- Joins one landing leg to the underside of a drone's 3 mm centre plate.
- Datum: plate underside, at the centre of four 2.7 mm holes on a 25 mm square.
- M2.5 screws come down through these holes and reach 5 mm below the plate.
- The leg is a 16 mm carbon tube. Its axis passes through the datum and leans 24 degrees outboard, and its upper end lies 5 mm down that axis.
- Worst load: 125 N upward at the leg's foot, 152 mm outboard of the datum.
- A screw head under the plate begins 16.5 mm fore or aft of the datum.
- The leg must come out with hand tools, worked from nose or tail.
- Wet grass, 0 to 40 °C. 1,200 a year.

The load tips the socket about its flange's outboard edge: 125 N x 136 mm over 28.5 mm is about 300 N in each inboard screw. Threads in plastic would wear, so brass inserts are moulded into the flange. At 1,200 a year a mould pays, and PA6-GF30 gives the strength.

The flange is 32 mm square, which just clears the neighbouring screw head. Gussets fore and aft tie it to the block round the leg.

The leg sits 18 mm deep, against a ledge. Under load it bears on the outboard side of the mouth, so a 9 mm wide rib runs down that face. Stress is estimated at 60 MPa, where the material bears about 100. This needs a load test.

An inboard ear with one M2.5 screw pinches the leg. Its slit is 11.5 mm long and ends round, below a closed ring. Both sides of the ear have a nut pocket, so the screw can face nose or tail.

The model, in FreeCAD:

```python
"""Leg socket."""

import math
import FreeCAD as App
import Part
from FreeCAD import Vector

THREAD = 2.5
CLEARANCE = 2.7
NUTS = {2.5: (5, 2, 2.75), 3: (5.5, 2.4, 4)}  # across flats, height of the hexagon, height over all
NUT_FLATS = NUTS[THREAD][0]
INSERT_D, INSERT_L, INSERT_WAIST_D, INSERT_COLLAR, INSERT_PIN_L = 4.2, 4, 3.2, 1.2, 5
MOULD_DRAFT, LEAD_IN = 1, 0.4
MOULDED_PLAY = 0.1
LEAN = math.tan(math.radians(MOULD_DRAFT))
LEG_D = 16
LEG_SPLAY = 24
FLANGE_W, FLANGE_T, FLANGE_PITCH, FLANGE_DRAFT = 32, 4.1, 25, 0.5
FLANGE_SCREWS = [(i * FLANGE_PITCH / 2, j * FLANGE_PITCH / 2) for i in (-1, 1) for j in (-1, 1)]
BLOCK_W, BLOCK_L, BLOCK_R, GUSSET_T, GUSSET_FOOT = 22, 23, 8, 3.2, 13.5
RIB_W, RIB_H = 9, 1.5  # down the outboard face, where the leg bears on the mouth
LEG_SEAT, LEG_LEDGE_D = 5, 14
EAR_OUT, EAR_DOWN, EAR_R, EAR_W = 14.2, 17, 4.1, 11
EAR_SLIT, EAR_SLIT_L, EAR_POCKET = 1.5, 11.5, 1.8  # the slit ends round, below a closed ring; either pocket takes the nut


def polygon(points):
    """A closed wire through the points."""
    return Part.makePolygon(points + points[:1])


def rounded(corners):
    """A closed outline through (x, y, corner radius)."""
    points = [Vector(x, y, 0) for x, y, radius in corners]
    bends = []
    for i, (x, y, radius) in enumerate(corners):
        p = points[i]
        if not radius:
            bends.append((p, p, p))
            continue
        a = (points[i - 1] - p).normalize()
        b = (points[(i + 1) % len(points)] - p).normalize()
        angle = a.getAngle(b) / 2
        reach = radius / math.tan(angle)
        middle = p + (a + b).normalize() * (radius / math.sin(angle) - radius)
        bends.append((p + a * reach, middle, p + b * reach))
    edges = []
    for i, (start, middle, end) in enumerate(bends):
        edges.append(Part.LineSegment(bends[i - 1][2], start).toShape())
        if corners[i][2]:
            edges.append(Part.Arc(start, middle, end).toShape())
    return Part.Face(Part.Wire(edges))


# z up the leg, in a socket whose x points outboard
LEG_PLANE = App.Placement(Vector(0, 0, 0), App.Rotation(Vector(0, 1, 0), -LEG_SPLAY))
EAR_PLANE = LEG_PLANE * App.Placement(Vector(-EAR_OUT, 0, -EAR_DOWN), App.Rotation(Vector(1, 0, 0), 90))


def seat_core(tube_d, depth):
    """A moulded seat with its lead-in, from the mouth at z = 0 down."""
    r = (tube_d + MOULDED_PLAY) / 2
    core = Part.makeCylinder(r, depth, Vector(0, 0, -depth))
    return core.fuse(Part.makeCone(r, r + LEAD_IN, LEAD_IN, Vector(0, 0, -LEAD_IN))).removeSplitter()


def insert_body():
    """An insert before it is drilled, from its face at z = 0 down."""
    body = Part.makeCylinder(INSERT_WAIST_D / 2, INSERT_L, Vector(0, 0, -INSERT_L))
    collars = [Part.makeCylinder(INSERT_D / 2, INSERT_COLLAR, Vector(0, 0, z)) for z in (-INSERT_COLLAR, -INSERT_L)]
    return body.fuse(collars).removeSplitter()


def insert_room():
    """What an insert and the mould's pin that carries it keep free."""
    pin = Part.makeCylinder(THREAD / 2, INSERT_PIN_L, Vector(0, 0, -INSERT_PIN_L))
    return insert_body().fuse(pin).removeSplitter()


def leg_core():
    """The leg's bore with the ledge that it bears on, and the slit through the ear."""
    seat, mouth = seat_core(LEG_D, BLOCK_L - LEG_SEAT), EAR_SLIT / 2
    end = mouth - EAR_SLIT_L * LEAN / 2
    seat = seat.rotated(Vector(0, 0, 0), Vector(1, 0, 0), 180).translated(Vector(0, 0, -BLOCK_L))
    ledge = Part.makeCone(LEG_LEDGE_D / 2, LEG_LEDGE_D / 2 - BLOCK_L * LEAN, BLOCK_L, Vector(0, 0, -LEG_SEAT))
    shoulder = EAR_SLIT_L - end - BLOCK_L
    left, right = Vector(0, -end, shoulder), Vector(0, end, shoulder)
    sides = Part.makePolygon([left, Vector(0, -mouth, -BLOCK_L), Vector(0, mouth, -BLOCK_L), right])
    arc = Part.Arc(right, Vector(0, 0, EAR_SLIT_L - BLOCK_L), left).toShape()
    slit = Part.Face(Part.Wire(sides.Edges + [arc])).extrude(Vector(-EAR_OUT - 2 * EAR_R, 0, 0))
    return seat.fuse([ledge, slit]).removeSplitter().transformed(LEG_PLANE.toMatrix())


def ear_section(r, z):
    """The ear's outline, round about the screw and square inside the block."""
    root = EAR_OUT - BLOCK_W / 2 + 1
    top, bottom = Vector(0, r, z), Vector(0, -r, z)
    arc = Part.Arc(top, Vector(-r, 0, z), bottom).toShape()
    sides = Part.makePolygon([bottom, Vector(root, -r, z), Vector(root, r, z), top])
    return Part.Wire([arc] + sides.Edges)


def hexagon(r, z):
    """A nut's outline, r from its centre to a flat."""
    corner_r = r / math.cos(math.radians(30))
    angles = [math.radians(30 + 60 * i) for i in range(6)]
    return polygon([Vector(corner_r * math.cos(a), corner_r * math.sin(a), z) for a in angles])


core, room = leg_core(), insert_room()
half, edge = BLOCK_W / 2, FLANGE_W / 2
corner = half * (1 - LEAN)
block = rounded([(half, 0, 0), (corner, half, BLOCK_R), (-corner, half, BLOCK_R),
                 (-half, 0, 0), (-corner, -half, BLOCK_R), (corner, -half, BLOCK_R)])
crest, flank = half + RIB_H, RIB_W / 2
rib = rounded([(crest, 0, 0), (crest - flank * LEAN, flank, 1), (half - RIB_H, flank + RIB_H, 0),
               (half - RIB_H, -flank - RIB_H, 0), (crest - flank * LEAN, -flank, 1)])
fall = edge * math.tan(math.radians(FLANGE_DRAFT))
flange = rounded([(edge, 0, 0), (edge - fall, edge, 3.5), (fall - edge, edge, 3.5),
                  (-edge, 0, 0), (fall - edge, -edge, 3.5), (edge - fall, -edge, 3.5)])

socket = flange.extrude(Vector(0, 0, -FLANGE_T - 1))
profile = [(-2 * edge, 2 * fall - FLANGE_T), (0, -FLANGE_T), (2 * edge, 2 * fall - FLANGE_T), (0, edge)]
underside = Part.Face(polygon([Vector(-FLANGE_W, y, z) for y, z in profile]))
socket = socket.common(underside.extrude(Vector(2 * FLANGE_W, 0, 0)))

for section in (block, rib):
    bar = section.translated(Vector(0, 0, -BLOCK_L)).extrude(Vector(0, 0, BLOCK_L + half))
    socket = socket.fuse(bar.transformed(LEG_PLANE.toMatrix())).removeSplitter()

sections = []
for depth, reach in ((BLOCK_L, GUSSET_FOOT), (2, edge - 0.3)):  # gussets fore and aft
    tip = GUSSET_T / 2 - reach * LEAN
    outline = [(GUSSET_T / 2, 0), (tip, reach), (-tip, reach), (-GUSSET_T / 2, 0), (-tip, -reach), (tip, -reach)]
    sections.append(polygon([Vector(x, y, -depth) for x, y in outline]))
gussets = Part.makeLoft(sections, True, True)
socket = socket.fuse(gussets.transformed(LEG_PLANE.toMatrix())).removeSplitter()
socket = socket.cut(Part.makeBox(2 * FLANGE_W, 2 * FLANGE_W, FLANGE_W, Vector(-FLANGE_W, -FLANGE_W, 0)))

ear_end_r = EAR_R - EAR_W / 2 * LEAN
ear = Part.makeLoft([ear_section(ear_end_r, -EAR_W / 2), ear_section(EAR_R, 0), ear_section(ear_end_r, EAR_W / 2)],
                    True, True)
socket = socket.fuse(ear.transformed(EAR_PLANE.toMatrix())).removeSplitter()
socket = socket.cut(core)

nut_r = NUT_FLATS / 2 + 0.05
for side in (-1, 1):
    floor = EAR_W / 2 - EAR_POCKET
    pocket = Part.makeLoft([hexagon(nut_r, side * floor),
                            hexagon(nut_r + 2 * EAR_POCKET * LEAN, side * (floor + 2 * EAR_POCKET))], True, True)
    socket = socket.cut(pocket.transformed(EAR_PLANE.toMatrix()))
screw = Part.makeCylinder(CLEARANCE / 2, EAR_W, Vector(0, 0, -EAR_W / 2))
socket = socket.cut(screw.transformed(EAR_PLANE.toMatrix()))
for x, y in FLANGE_SCREWS:
    socket = socket.cut(room.translated(Vector(x, y, 0)))

result = socket.removeSplitter()
Part.show(result)
```
